A twin-tube cooling manifold hangs on a rack rail by two supports. This is the upper one. Positions are from the axis of its rail screw and from the rail's face.

- Rail: one M6 screw, driven from the aisle, square to the face, by a driver 10 mm across.
- Tube cradle: a welded steel foot, 16 mm wide and 8 mm tall. It bears on a plane square to the rail's face, 16 mm to one side of the screw's axis, from 12 to 28 mm out. Its centre is 2.85 mm below the screw.
- An M3 earthing screw must be reachable from the aisle.
- Worst load: somebody pulls a hose plug sideways with 250 N. Taken by this support alone, that is 31 N m about the vertical at the screw.
- Dry indoor air; 500 a year, with no tooling of its own.

Two faces at right angles, one for the rail and one for the cradle, make a piece of stock angle. It is sawn from 304, 30 x 30 x 6 mm, to a height of 36 mm, and drilled. There is no bending and no tool to pay for.

The thickness comes from the side pull. At the screw line the two holes leave 25 mm of the height, and 25 x 6² / 6 = 150 mm³. So 31 N m gives about 207 MPa, which just reaches the yield of about 205 MPa and is to be tested. A 3 mm leg would have a quarter of that section modulus and would bend.

The rail hole is 8 mm for the M6 screw, which leaves play for lining up with the rail. It lies 10 mm from the inner face of the other leg, so the driver runs past with 5 mm to spare. The hole for the M3 earthing screw, which still needs its thread, is in the same leg, 16.5 mm below, and faces the aisle too. The 30 mm leg covers the cradle's foot, with 2 mm left over for the weld.

The part in CadQuery (millimetres):

```python
"""Upper bracket. z is up from its lower end, and the aisle lies toward +x.

The origin is not the brief's: the rail's face is at x = -28, and the rail screw's axis at y = 35.5, z = 24.5.
"""

import cadquery as cq

CRADLE_R = 19.5
SCREW_D = 3
BRACKET_LEG, BRACKET_H, BRACKET_X = 30, 36, -28
BRACKET_T = 6
RACK_HOLE_Y, RACK_HOLE, EARTH_HOLE = 35.5, (8, 24.5), (SCREW_D, 8)  # diameter and height, for an M6 rack screw and an M3 bonding screw
holes = [RACK_HOLE, EARTH_HOLE]

corner = cq.Workplane("XY", origin=(BRACKET_X, CRADLE_R, 0))
bracket = corner.box(BRACKET_LEG, BRACKET_T, BRACKET_H, centered=False).union(
    corner.box(BRACKET_T, BRACKET_LEG, BRACKET_H, centered=False)
)
for d, z in holes:
    bracket = bracket.cut(
        cq.Workplane("YZ", origin=(BRACKET_X, RACK_HOLE_Y, z))
        .circle(d / 2)
        .extrude(BRACKET_T)
    )

result = bracket
```
